- Leads drinking water from a refrigerator's fresh-food room down through foam insulation to an ice tray in the freezer.
- Datum: the ice tray's turning axis. The tray sweeps a circle of 23 mm radius. The freezer's ceiling is 28 mm above the axis, the upper room's floor 118 mm above it.
- A silicone hose, 8 mm outside, is pushed 20 mm into the top.
- Water left inside must not freeze shut. A 2 W foil heater can be wrapped round the part between floor and ceiling.
- Foam is injected round it.
- 60,000 a year.

The danger is ice at the lower end, which stands in freezer air where no heater can be wrapped. The pipe itself must carry heat there, so I choose aluminium over plastic. I leave it bare; whether drinking water calls for anodising is to be tested.

The bore is 8 mm, to take the hose; it is also wide enough for the water to run out instead of standing. With a 1 mm wall the outside is 10 mm.

The lower end stops 24 mm above the tray's axis: 1 mm clear of the turning tray, and 4 mm below the ceiling, so drops fall free of it. The upper end stands 14 mm above the floor, which keeps spilt water out. That makes 108 mm. It is a straight length sawn from tube, with no other work on its shape.

The model, in OpenSCAD:

```openscad
// Fill pipe. Its lower end lies at z = 0, 24 mm above the ice tray's axis;
// ICE_Z and FILL_Z are heights above the kitchen floor.

$fn = 96;

ICE_Z = 893;
FILL = [10, 8];
FILL_Z = [ICE_Z + 24, 1025];

eps = 0.01;

// A plain sleeve or pin on z = 0.
module make_bush(d, bore, length) {
    difference() {
        cylinder(d = d, h = length);
        if (bore > 0)
            translate([0, 0, -eps])
                cylinder(d = bore, h = length + 2 * eps);
    }
}

make_bush(FILL[0], FILL[1], FILL_Z[1] - FILL_Z[0]);
```
